Please draw a bracket for the voice sounder on each mast upright of the truck.

The upright's flat outer face has two M4 threads, side by side and 18 apart. Take the point midway between them as datum. The sounder stands upright on an M12 stem, 16 long, with a Ø20 shoulder and a nut from below. The stem's axis should be 48 mm out from the face, and the shoulder's seat 24 mm below the threads.

The sounder's body is 38 deep, 68 wide and 72 high, begins 11 above its seat, and weighs 200 g. Its lead comes up through the stem. Allow for shocks of 5 g from floor joints. The bracket must not reach more than 75 mm from the upright, and has no sharp corners at its free end, since people walk past. 240 a year, indoors.

An L of 3 mm S235 sheet, laser-cut and bent once, is enough. With 5 g on the 200 g sounder, the bend sees 0.2 × 9.81 × 5 × 48 = 471 N mm. On a strip 34 wide that is 471 / (34 × 3² / 6) = 9 MPa.

The upright leg lies on the face and has two 4.5 holes for the M4 screws. The shelf reaches 67 from the face, with a 12.5 hole for the stem at 48. Its free corners have R16, so nothing catches a sleeve, and the leg's top corners have R4.

The width of 34 holds both screws and the Ø20 shoulder, and stays hidden under the 68 wide sounder. The screws sit behind the sounder's body, so the bracket goes on first and the sounder follows. The bend's inside radius equals the sheet's 3 mm.

The model, in build123d:

```python
"""Sounder bracket. x runs out from the upright and y up; the datum, midway between the two threads on the upright's face, is at (324, 1514, 0)."""

import math
from build123d import *

SIDES = (1, -1)
CUT = Mode.SUBTRACT
MAST_Y = 1070
MAST_X = 324
SOUNDER_X = 372
SOUNDER_SHELF = 1490
SOUNDER_SCREWS = [(MAST_Y + s * 9, SOUNDER_SHELF + 24) for s in SIDES]


def sind(a):
    return math.sin(math.radians(a))


def cosd(a):
    return math.cos(math.radians(a))


def holes(points, d, start=-2, end=120, plane=Plane.XY):
    """Round holes along the plane's normal, in the part that is being built."""
    add([Solid.make_cylinder(d / 2, end - start, plane.offset(start)).moved(Location(plane.x_dir * u + plane.y_dir * v)) for u, v in points], mode=CUT)


def strip(path, t, start=(0, 0, 0)):
    """Section of a bent sheet. The path is its right-hand face, from start (x, y, heading); a positive angle turns left."""
    at, heading, right, left = Vector(*start[:2]), start[2], [], []
    side_of = lambda a: Vector(-sind(a), cosd(a))
    for r, a in path:
        if r:
            centre = at + side_of(heading) * math.copysign(r, a)
            ways = [side_of(heading + a * k / 2) for k in range(3)]
            line = [centre - w * math.copysign(r, a) for w in ways]
            right.append(Edge.make_three_point_arc(*line))
            left.append(Edge.make_three_point_arc(*[p + w * t for p, w in zip(line, ways)]))
            at, heading = line[-1], heading + a
        else:
            end = at + Vector(cosd(heading), sind(heading)) * a
            right.append(Edge.make_line(at, end))
            left.append(Edge.make_line(at + side_of(heading) * t, end + side_of(heading) * t))
            at = end
    first = Vector(*start[:2])
    face = Face(Wire([*right, Edge.make_line(at, at + side_of(heading) * t), *left, Edge.make_line(first, first + side_of(start[2]) * t)]))
    return face if face.normal_at().Z > 0 else -face


SOUNDER_STRIP = [(0, 31), (6, 90), (0, 61)], 3, (MAST_X, SOUNDER_SHELF + 34, -90)

with BuildPart() as bracket:
    extrude(strip(*SOUNDER_STRIP), 17, both=True)
    fillet(bracket.edges().filter_by(Axis.Y).group_by(Axis.X)[-1], 16)
    fillet(bracket.edges().filter_by(Axis.X).group_by(Axis.Y)[-1], 4)
    holes([(z, y - MAST_Y) for y, z in SOUNDER_SCREWS], 4.5, MAST_X - 1, MAST_X + 4, Plane.YZ)
    holes([(SOUNDER_X, 0)], 12.5, -SOUNDER_SHELF - 1, 4 - SOUNDER_SHELF, Plane.XZ)

result = bracket.part
```
